A round lid closes the shoulder hub of a welding robot's arm and leads the cable harness out on the joint's axis.

Level 0 is the hub's milled face; outward is positive.
- Hub: mouth 116 mm, face out to 146 mm, cast aluminium.
- A loose plastic guard inside the hub ends at level -3. The lid must hold it there.
- A swivelling conduit gland snaps into a 25 mm hole in a 4 mm wall, on the axis. Its collar is 50 mm across and needs a flat seat.
- Under the lid the 12 mm harness turns from the axis into the arm, and wants depth for its bend.
- Spatter and dust outside; only the conduit's pull as load. The lid comes off whenever the harness is changed.
- 150 a year.

Every surface is round, so it is turned from 150 mm 6061-T6 bar. A casting would save chips but need a pattern and the same turning.

The flange is 146 mm across and 4 mm thick and covers the hub's face. A 115.8 mm spigot centres it in the mouth with 0.2 mm of play; it is 3 mm deep, so its end holds the guard down.

From the flange the lid rises as a cone to a flat at level 14. The inside follows it up to level 10, which gives the harness 10 mm more depth for its turn than a flat lid would. The flat is 70 mm across for the gland's 50 mm collar, and the wall there is the 4 mm that the gland snaps into. The hole's inner edge stays square, with its burr taken off by no more than 0.1 mm: the gland's barbs reach only 0.4 mm past the hole, so on the 0.5 mm chamfer of the lid's other square edges they would bear on the slope, and the conduit's pull could draw them out.

Four M4 button screws on a 133 mm circle hold it, so it comes off quickly. Paint finishes it.

The model, in build123d:

```python
"""Shoulder cap."""

import math
from dataclasses import dataclass, replace
from build123d import *

LEAD_IN = 0.5
PITCH = {3: 0.5, 4: 0.7, 5: 0.8, 6: 1, 8: 1.25, 10: 1.5, 12: 1.75, 16: 2}
CLEARANCE = {3: 3.4, 4: 4.5, 5: 5.5, 6: 6.6, 8: 9, 10: 11, 12: 13.5, 16: 17.5}
COUNTERBORE = {3: 6.2, 4: 7.8, 5: 9.5, 6: 11, 8: 14.5, 10: 18, 12: 20, 16: 26}
# The point at level 10.5 keeps the hole's inner edge from being chamfered: the gland's barbs hold on it, and reach only 0.4 past the hole.
SHOULDER_CAP = [(146, 0), (146, 4), (120, 4), (70, 14), (25, 14), (25, 10.5), (25, 10), (66, 10), (110, 1), (110, -3), (115.8, -3), (115.8, 0)]
CAP_CIRCLES = (133, 105)
ADD = Mode.ADD
CUT = Mode.SUBTRACT


def point(axis, level, spot=(0, 0)):
    """The point at that level along an axis; spot gives the other two coordinates, in the order x, y, z."""
    k = "XYZ".index(axis[-1])
    return Vector(*spot[:k], level, *spot[k:])


def on(way, level, spot=(0, 0), turn=0):
    """A place whose z points that way ("+X" to "-Z"), turned about it."""
    across = (0, 1, 0) if way[-1] == "X" else (1, 0, 0)
    return Plane(point(way, level, spot), across, point(way, -1 if way[0] == "-" else 1)).location * Rot(0, 0, turn)


def polar(radius, angle, about=(0, 0)):
    return about[0] + radius * math.cos(math.radians(angle)), about[1] + radius * math.sin(math.radians(angle))


def circle_of(count, d, start=0.0, about=(0, 0)):
    return [polar(d / 2, start + 360 * k / count, about) for k in range(count)]


def broken(profile, edge=LEAD_IN):
    """A turned section with its square outside corners chamfered."""
    points, result = [Vector(d / 2, z) for d, z in profile], []
    sense = sum(a.cross(b).Z for a, b in zip(points, points[1:] + points[:1]))
    for k, here in enumerate(points):
        back, ahead = points[k - 1] - here, points[(k + 1) % len(points)] - here
        outside = abs(back.dot(ahead)) < 1e-6 and ahead.cross(back).Z * sense > 0
        square = edge and outside and here.X > 0 and min(back.length, ahead.length) > 2.2 * edge
        result += [here + back.normalized() * edge, here + ahead.normalized() * edge] if square else [here]
    return [(2 * p.X, p.Y) for p in result]


def turned(profile, edge=LEAD_IN, place=Location(), mode=ADD):
    """Revolves a section, given as (diameter, z), about the z of a place."""
    plane = Plane(place)
    section_face = Face(Wire.make_polygon([plane.from_local_coords((d / 2, 0, z)) for d, z in broken(profile, edge)]))
    revolve(section_face, Axis(plane.origin, plane.z_dir), mode=mode)


@dataclass(frozen=True)
class Screws:
    """The screws of one joint. Each place lies where the thread begins, with z toward the head."""
    places: list
    d: int
    grip: float
    length: int
    head: str = "Cap"
    locked: bool = False

    def moved(self, place):
        return replace(self, places=[place * p for p in self.places])

    def seen_from(self, place):
        return self.moved(place.inverse())

    @property
    def depth(self):
        return math.ceil(self.length - self.grip + 1.5 * PITCH[self.d])

    @property
    def threads(self):
        return [{"male": False, "d": self.d, "pitch": PITCH[self.d], "from": list(p.position), "to": list((p * Pos(0, 0, -self.depth)).position)}
                for p in self.places]


def screws(way, level, spots, d, grip, length, head="Cap"):
    return Screws([on(way, level, spot) for spot in spots], d, grip, length, head)


def holes_at(joint, d, start, end):
    with Locations(*[p * Pos(0, 0, (start + end) / 2) for p in joint.places]):
        Cylinder(d / 2, end - start, mode=CUT)


def clearance_holes(joint, sink=0):
    holes_at(joint, CLEARANCE[joint.d], 0, joint.grip)
    if sink:
        holes_at(joint, COUNTERBORE[joint.d], joint.grip, joint.grip + sink)


CAP_SCREWS = [screws("+Z", 0, circle_of(4, circle, 45), 4, 4, 10, "Button") for circle in CAP_CIRCLES]
profile = SHOULDER_CAP
joint = CAP_SCREWS[0]

with BuildPart() as cap:
    turned(profile)
    clearance_holes(joint)

result = cap.part
```
